- Task: hold a robot's face plate in front of the servo that nods the head.
- Datum: the nod axis, which runs sideways (x); y to the back, z up.
- Servo: front edge at y = −16 and top at z = 38.5. Its side flanges have faces at x = ±16, with M2 threads at y = −13.5, z = 22.5 and 30.5. Covers on both sides begin at y = −10.3.
- Face plate: its flat back lies at y = −26. Two M6 countersunk screws, 12 mm long, pass through it at x = ±20, z = 28.5; they are also the eyes. The plate spans x = ±35.5 and rises to z = 43.5.
- A fork turns round the nod axis; stay at least 18 mm from the axis.
- Load: a face of about 15 g, and knocks.
- The face comes off from the front for repairs.
- One a year.

There are 10 mm between servo and face, and the two M6 screws need something firm to pull on. A block 9.8 mm thick fills that space, with 0.2 mm left to the servo. It is ABS, printed on the face that carries the plate, so that face comes out flat.

The block is 56 mm wide to reach both eyes. Each M6 nut drops from above into a slot 10.2 mm wide, which ends in a V that stops the nut in line with its hole and keeps it from turning. The face can then be unscrewed from the front while the nuts stay in place.

Two ears, 3.3 mm thick, run back along the servo's flanges and take two M2 screws each. They end at y = −10.55, just short of the covers. A window of 24 × 15.5 mm between the nuts removes weight where nothing is fastened.

The part in CadQuery (millimetres):

```python
"""Head carrier."""

import cadquery as cq

BOTH = (1, -1)
SUNK_HEAD = {2: 3.8, 2.5: 4.7, 3: 5.5, 6: 13.44}
SUNK_LAND = {2: 0.3, 2.5: 0.3, 3: 0.3, 6: 0}
NUT = {2: (4, 1.6), 2.5: (5, 2), 3: (5.5, 2.4), 6: (10, 5.2)}  # across flats, height
HOLE_PLAY = 0.3
AX_HALF = 16
AX_TAIL = 38.5
AX_FLANGE = 16
AX_COVER_HALF = 10.3
AX_ROW, AX_STATIONS = 13.5, (-6.5, -14.5, -22.5, -30.5)
COVER_PLAY = 0.25
ARM_PLATE_T = 3.3
FACE_Y = -31
FACE_T = 5
EYES = [(s * 20, 28.5) for s in BOTH]


def prism(a, b, sketch):
    """A sketch in x, z extruded along Y from a to b."""
    return cq.Workplane("XZ", origin=(0, a, 0)).placeSketch(sketch).extrude(a - b)


def rounded(us, vs, r):
    return (
        cq.Sketch()
        .push([((us[0] + us[1]) / 2, (vs[0] + vs[1]) / 2)])
        .rect(us[1] - us[0], vs[1] - vs[0])
        .reset()
        .vertices()
        .fillet(r)
    )


def sunk_hole(y, z, size):
    """The cutter for a sunk screw through the arm on the +X side."""
    head, r, land = SUNK_HEAD[size] / 2, (size + HOLE_PLAY) / 2, SUNK_LAND[size]
    out = AX_FLANGE + ARM_PLATE_T
    return (
        cq.Workplane("XY", origin=(0, y, z))
        .polyline([
            (out + 0.2, 0),
            (out + 0.2, head + 0.1),
            (out + 0.1 - land, head + 0.1),
            (out + r - head - land, r),
            (AX_FLANGE, r),
            (AX_FLANGE, 0),
        ])
        .close()
        .revolve(360, (0, 0, 0), (1, 0, 0))
    )


CARRIER_SCREWS = [(-AX_ROW, -y) for y in AX_STATIONS[2:]]
EYE_NUT_Y = FACE_Y + FACE_T + 2

top = AX_TAIL
carrier = prism(FACE_Y + FACE_T, -AX_HALF - 0.2, rounded((-28, 28), (17, top), 3))

arm = cq.Workplane("XY", origin=(AX_FLANGE, -AX_HALF - 0.2, 18)).box(
    ARM_PLATE_T, AX_HALF + 0.2 - AX_COVER_HALF - COVER_PLAY, 35 - 18, centered=False
)
for y, z in CARRIER_SCREWS:
    arm = arm.cut(sunk_hole(y, z, 2))
carrier = carrier.union(arm).union(arm.mirror("YZ"))

for x, z in EYES:
    flat = NUT[6][0] / 2 + 0.1
    pocket = (
        cq.Workplane("XZ", origin=(0, EYE_NUT_Y, 0))
        .polyline([(x - flat, top), (x - flat, z - 3), (x, z - 6), (x + flat, z - 3), (x + flat, top)])
        .close()
        .extrude(-(NUT[6][1] + 0.2))
    )
    carrier = carrier.cut(pocket)

eye_holes = (
    cq.Workplane("XZ", origin=(0, FACE_Y + FACE_T, 0))
    .pushPoints(EYES)
    .circle((6 + HOLE_PLAY) / 2)
    .extrude(-9)
)
carrier = carrier.cut(eye_holes)
carrier = carrier.cut(prism(FACE_Y + FACE_T, -AX_HALF, rounded((-12, 12), (20, top - 3), 3)))

result = carrier
```
